Bearing blocks are filled with balls and posted without their steel rail, so a light stand-in, 100,000 a year, must back the balls against knocks. Four rows of 3.5 mm balls run ±9.5 mm from the middle, at heights 10.7 and 17.1 mm above the rail's foot. The rail's head is 20 mm wide from 13.1 to 14.7 mm, with 45° flanks above and below. At both ends stand rubber lips, rooted 65 mm apart with their edges 69.8 mm apart; the edges reach 0.25 mm inside the rail's outline, ball tracks included, and should hold the piece in. The fitter butts the steel rail against it and slides the block across by hand, so it must leave, and later re-enter, without catching.

It carries no working load and is needed with every block, so it is a PP moulding weighing only a few grams.

The section is an H: a web 1.6 mm thick joins two sides that follow the rail's flanks and carry the four ball grooves. Their radius is 1.8 mm, which gives each ball 0.05 mm of play, enough to slide yet close enough to fill the rows against.

At 64 mm long it lies just between the roots of the end lips. The rubber edges overlap the walls of its grooves by 0.2 mm and stop it from drifting out, but give way when the steel rail pushes.

Over the last 3 mm at each end the grooves grow by 0.5 mm in radius and the sides lose 0.5 mm of height at top and bottom, so the ends find their way past lips and balls. The web has two windows and a shallow notch at each end.

CAD program (build123d, mm):

```python
"""Dummy rail. The four ball rows are filled against it, and the end lips keep it in until the steel rail pushes it out."""

from build123d import *

HEAD_Z = 13.9  # middle of the rail's head, midway between the ball rows
BALL_D = 3.5
ROW_X, ROW_RISE = 9.5, 3.2
MOULD_R = 0.4
DUMMY_L, DUMMY_X, DUMMY_PLAY = 64, 9, 0.05
WEB_Z, WEB_T, WEB_X = 14, 1.6, 6.6
RIB_X, UPPER_RIB_W, LOWER_RIB_W = 7.6, 0.5, 0.9  # tips of the ribs behind the ball rows
WINDOW_W, WINDOW_L, WINDOW_PITCH = 8.8, 19.5, 28.5
NOTCH_W, NOTCH_DEEP = 10.4, 0.6
NOSE_L, NOSE_TAPER = 3, 0.5  # the ribs fall away in width and height toward both ends


def pair(x, z):
    return [(-x, z), (x, z)]


def rows(x, rise=ROW_RISE):
    return pair(x, HEAD_Z + rise) + pair(x, HEAD_Z - rise)


def symmetric(half):
    """A closed outline from its right half, given from the bottom upward."""
    return half + [(-x, z) for x, z in reversed(half)]


def flared(r, length, flare, run):
    """Radius and y along a ball groove that widens by flare over the last run of each end."""
    return [(r + flare, -length / 2), (r, run - length / 2), (r, length / 2 - run), (r + flare, length / 2)]


def ball_groove(profile):
    with BuildPart() as groove:
        with BuildSketch():
            Polygon((0, profile[0][1]), *profile, (0, profile[-1][1]), align=None)
        revolve(axis=Axis.Y)
    return groove.part


top, low, flank = HEAD_Z + ROW_RISE, HEAD_Z - ROW_RISE, DUMMY_X - RIB_X
end, nose = DUMMY_L / 2, DUMMY_L / 2 - NOSE_L
half = [(WEB_X, WEB_Z), (RIB_X - LOWER_RIB_W, low), (RIB_X, low), (DUMMY_X, low + flank), (DUMMY_X, top - flank),
        (RIB_X, top), (RIB_X - UPPER_RIB_W, top), (WEB_X, WEB_Z + WEB_T)]
with BuildPart() as dummy:
    with BuildSketch(Plane.XZ) as section:
        Polygon(*symmetric(half), align=None)
        fillet(section.vertices().sort_by(lambda corner: abs(corner.X))[:4], MOULD_R)
    extrude(amount=DUMMY_L / 2, both=True)
    with BuildSketch(Plane.YZ):
        Polygon(*symmetric([(nose, low), (end, low + NOSE_TAPER), (end, top - NOSE_TAPER), (nose, top)]), align=None)
    extrude(amount=DUMMY_X, both=True, mode=Mode.INTERSECT)
    with Locations([(x, 0, z) for x, z in rows(ROW_X)]):
        add(ball_groove(flared(BALL_D / 2 + DUMMY_PLAY, DUMMY_L, NOSE_TAPER, NOSE_L)), mode=Mode.SUBTRACT)
    with BuildSketch(Plane.XY.offset(WEB_Z)):
        with GridLocations(0, WINDOW_PITCH, 1, 2):
            RectangleRounded(WINDOW_W, WINDOW_L, MOULD_R)
        with GridLocations(0, DUMMY_L, 1, 2):
            Rectangle(NOTCH_W, 2 * NOTCH_DEEP)
    extrude(amount=WEB_T, mode=Mode.SUBTRACT)

result = dummy.part
```
